The mask holder of a contact aligner slides in from the left between two rails. The rear one is fixed. This is the front one: two finger knobs tighten it, and it must press the holder rearward and down onto the frame's ground lands.

Take heights from those lands and depth from the frame's upright front face, which reaches 12.5 mm down to a ledge. The holder's front flank starts flush with that face at 1 mm height and leans inward at 30° from the vertical, up to 8.5 mm. Between the rails the holder has 0.06 mm of play.

The knobs have M5 shanks that screw into the frame, and shoulders 13 mm across. Their axes lie 5 mm below the lands, 53 mm left and 19 mm right of the wafer's axis. An end block begins 44 mm to the right.

Half a turn of the knobs must free the holder. A careless 50 N on a 19 mm knob gives 50 x 9.5/(0.2 x 5) = 475 N at each. The part is wiped with isopropanol. Yearly need: 100.

A flat bar pulled against the frame would stop there, whether or not it held the mask holder. This rail rocks instead. Only a heel 2 mm high, at its bottom edge, touches the frame; above it the back is relieved by 0.4 mm.

The knobs' axes lie 3.5 mm above the heel's upper edge, and the lip, as it rocks, meets the holder first with the upper edge of its face, 17 mm above it. A pull at the axes brings 3.5/17, roughly a fifth, of the knobs' force to the lip. Its face has the flank's 30° lean, so it pushes the holder both back and down. The relief lets that edge move 0.4 x 17/8.5 = 0.8 mm before the rail's back meets the frame, enough to take up the holder's clearance.

The knobs' flat shoulders reach 6.5 mm below their axes, past the rail's bottom edge. On a plain front face they would bear on that edge once the rail rocks, 2 mm below the heel's upper edge, and press the heel instead of the lip; only play and bending in the shanks would leave the lip any force. So the front face is milled back by 0.3 mm from the bottom edge up to the axes, 5.5 mm high. Even at full rock the shoulders need only 0.4 x 5.5/8.5 = 0.26 mm there, so they bear level with the axes.

The rail is 116 mm long and ends 1 mm short of the end block. Its 5.2 mm holes leave the M5 shanks room as it rocks.

It is milled from 303 flat bar, with the lip bevelled on an angle plate. Stainless steel needs no paint, which the sliding holder would rub off.

The part in build123d (millimetres):

```python
"""Clamp rail. Rocks on its heel, so that the knobs draw its lip onto the holder.

The origin is on the bench, under the wafer's axis: the lands lie at z = 160.5, the frame's front face at y = -71.
"""

import math
from build123d import *

FRAME_HALF = 71
LAND = 160.5
RAIL_T, RAIL_Z = 7, (150, 170)
CLAMP_X, CLAMP_Z, CLAMP_RAIL_X = (-53, 19), 155.5, (-73, 43)
HOLDER_TOP = 169
SHOULDER_GAP = 0.3  # below their axes, the knobs' shoulders stay clear of the rocking rail
DOVETAIL = math.tan(math.radians(30))  # all dovetails are 60 degrees
LEFT = (-1, 0, 0)
RIGHT = (1, 0, 0)
FRONT = (0, -1, 0)
REAR = (0, 1, 0)
UP = (0, 0, 1)
CUT = Mode.SUBTRACT


def mid(span):
    return (span[0] + span[1]) / 2


def aim(at, way=UP, across=None):
    """A place whose z axis points the given way."""
    return Location(Plane(origin=at, z_dir=way, x_dir=across or (REAR if way in (LEFT, RIGHT) else RIGHT)))


def section_plane(axis, at):
    """Sections along X are drawn in (y, z), along Y in (x, z), along Z in (x, y)."""
    return {"X": Plane.YZ.offset(at), "Y": Plane.XZ.offset(-at), "Z": Plane.XY.offset(at)}[axis]


def outline(corners, mode=Mode.ADD):
    """A polygon in the open sketch; a third number rounds that corner."""
    with BuildSketch() as shape:
        with BuildLine():
            Polyline(*[tuple(c[:2]) for c in corners], close=True)
        make_face()
        for u, v, radius in [c for c in corners if len(c) == 3 and c[2]]:
            fillet(shape.vertices().sort_by_distance((u, v, 0))[0], radius)
    add(shape.sketch, mode=mode)


def prism(axis, corners, span, mode=Mode.ADD):
    with BuildSketch(section_plane(axis, min(span))) as section:
        outline(corners)
    extrude(section.sketch, amount=abs(span[1] - span[0]), dir={"X": RIGHT, "Y": REAR, "Z": UP}[axis], mode=mode)


def boss(d, span, *places, mode=Mode.ADD):
    """A cylinder along the z axis of each place."""
    with Locations(*[p * Pos(0, 0, mid(span)) for p in places or [Location()]]):
        Cylinder(d / 2, abs(span[1] - span[0]), mode=mode)


def bore(d, span, *places):
    boss(d, span, *places, mode=CUT)


def grid(xs, ys, zs, way=UP, place=Location()):
    """Seats at every combination of the coordinates, their heads toward the given way."""
    xs, ys, zs = (v if isinstance(v, (tuple, list)) else [v] for v in (xs, ys, zs))
    return [place * aim((x, y, z), way) for x in xs for y in ys for z in zs]


CLAMPS = grid(CLAMP_X, -FRAME_HALF - RAIL_T, CLAMP_Z, FRONT)


def holder_edge(z):
    """Half the mask holder's width at that height."""
    return FRAME_HALF - (z - LAND - 1) * DOVETAIL


heel, relief = RAIL_Z[0] + 2, LAND + 0.3
front = FRAME_HALF + RAIL_T
section = [(FRAME_HALF, RAIL_Z[0]), (front - SHOULDER_GAP, RAIL_Z[0]), (front - SHOULDER_GAP, CLAMP_Z), (front, CLAMP_Z),
           (front, RAIL_Z[1]), (holder_edge(HOLDER_TOP), RAIL_Z[1]),
           (holder_edge(HOLDER_TOP), HOLDER_TOP), (holder_edge(relief), relief), (holder_edge(relief), heel), (FRAME_HALF, heel)]
with BuildPart() as rail:
    prism("X", [(-y, z) for y, z in section], CLAMP_RAIL_X)
    bore(5.2, (-RAIL_T, 0), *CLAMPS)

result = rail.part
```
